A linear stage's carriage reaches out through a 66 mm slot in the top, and a flexible cover that stands still must keep the slot shut while the carriage passes at 1 m/s. From centreline and mid-length, it lies on lips with 4 mm magnet strips at ±37.5, ends at ±540, and is clamped there by M3 screws at ±25, 535.5 out; inside the carriage it runs through a channel 82 wide, under two press rollers 126 apart and over two lift rollers 58 apart, whose tops stand 11.5 above the lips, bending to a 45 mm radius. At one end a fitter pulls it flat with 3 N while the clamp is tightened, and whatever he grips must then hide in a pocket 24 wide, 13 deep and 3.5 long; it is wiped with isopropanol, and we need 600 a year.

The cover has to be magnetic, stainless and springy at once. Hard-rolled 301 is all three, since the rolling makes it magnetic. At 0.1 mm thick, the 45 mm radius stresses it to 193,000 × 0.1 / 90 = 214 MPa, which it bears elastically, so it lies flat again behind the carriage.

A width of 80 overlaps the slot by (80 − 66) / 2 = 7 mm a side, covers the magnets fully and leaves 1 mm on each side in the carriage's channel.

It is laser-cut from band. The clamp screws pass through slots 5.4 long and 3.4 wide, so the strip can still move while it is pulled flat. For the pull, a tail 20 wide turns down 9 mm at one end and has a 3 mm eye for a spring balance. Its fold has an inner radius of 0.5, five thicknesses, because hard band cracks in a sharp bend, and a 2 mm relief on either side.

The model, in OpenSCAD:

```openscad
// Strip. Flat when free; drawn as the rollers spring it.

$fn = 96;
eps = 0.01;

STROKE = 850;
LENGTH = STROKE + 236;
END_T = 3;
END = LENGTH / 2 - END_T;
CARRIAGE_X = -9;
STRIP_W = 80;
STRIP_T = 0.1;
CLAMP_W = 15;
CLAMP_YS = [-25, 25];
CLAMP_X = (LENGTH - CLAMP_W) / 2;
STRIP_SLOT = [5.4, 3.4];  // lets the strip be pulled flat

// a tail turns down into the pocket at the +x end
TAIL_X = END - 2;
TAIL_W = 20;
TAIL_H = 9;
TAIL_R = 0.5;
TAIL_RELIEF = 2;
TAIL_EYE_D = 3;  // takes a spring balance while the clamp is tightened
TAIL_EYE_Z = -5;

LIFT_X = 29;
PRESS_X = 63;
WAVE_R = 45;
// distance from the carriage's middle, height
WAVE = [[-PRESS_X, 0], [-LIFT_X, 12], [0, 15.1], [LIFT_X, 12], [PRESS_X, 0]];
STRIP_PATH = [[-END, 0], for (w = WAVE) [CARRIAGE_X + w[0], w[1]], [END, 0]];

t = STRIP_T;
root = TAIL_X - TAIL_RELIEF;

function heading(a, b) = atan2(b[1] - a[1], b[0] - a[0]);
function normal(h) = [-sin(h), cos(h)];

// Points along a path with corners of radius r, shifted to its left by o
function side(path, r, o) =
    let (last = len(path) - 1)
    [
        path[0] + o * normal(heading(path[0], path[1])),
        for (i = [1 : last - 1])
            let (
                h0 = heading(path[i - 1], path[i]),
                h1 = heading(path[i], path[i + 1]),
                turn = h1 - h0,
                s = sign(turn),
                centre = path[i] + s * r / cos(turn / 2) * normal((h0 + h1) / 2),
                steps = ceil(abs(turn) * $fn / 360)
            )
            for (k = [0 : steps])
                centre - (s * r - o) * normal(h0 + turn * k / steps),
        path[last] + o * normal(heading(path[last - 1], path[last]))
    ];

// Sheet of thickness t, bent along a centreline in XZ
module sheet(path, r, width) {
    under = side(path, r, -t / 2);
    over = side(path, r, t / 2);
    rotate([90, 0, 0])
        linear_extrude(width, center = true)
            polygon(concat(under, [for (i = [len(over) - 1 : -1 : 0]) over[i]]));
}

module slot(size) {
    hull()
        for (x = [-1, 1])
            translate([x * (size[0] - size[1]) / 2, 0])
                circle(d = size[1]);
}

module strip() {
    difference() {
        sheet([for (p = STRIP_PATH) [p[0], p[1] + t / 2]], WAVE_R, STRIP_W, $fn = 720);

        translate([0, 0, -eps])
            linear_extrude(t + 2 * eps) {
                for (x = [-CLAMP_X, CLAMP_X], y = CLAMP_YS)
                    translate([x, y])
                        slot(STRIP_SLOT);
                translate([root, -TAIL_W / 2 - TAIL_RELIEF])
                    square([END - root + eps, TAIL_W + 2 * TAIL_RELIEF]);
            }
    }
}

module tail() {
    difference() {
        sheet(
            [[root - eps, t / 2], [TAIL_X - t / 2, t / 2], [TAIL_X - t / 2, -TAIL_H]],
            TAIL_R + t / 2,
            TAIL_W
        );

        translate([TAIL_X - t - eps, 0, TAIL_EYE_Z])
            rotate([0, 90, 0])
                cylinder(d = TAIL_EYE_D, h = t + 2 * eps);
    }
}

union() {
    strip();
    tail();
}
```
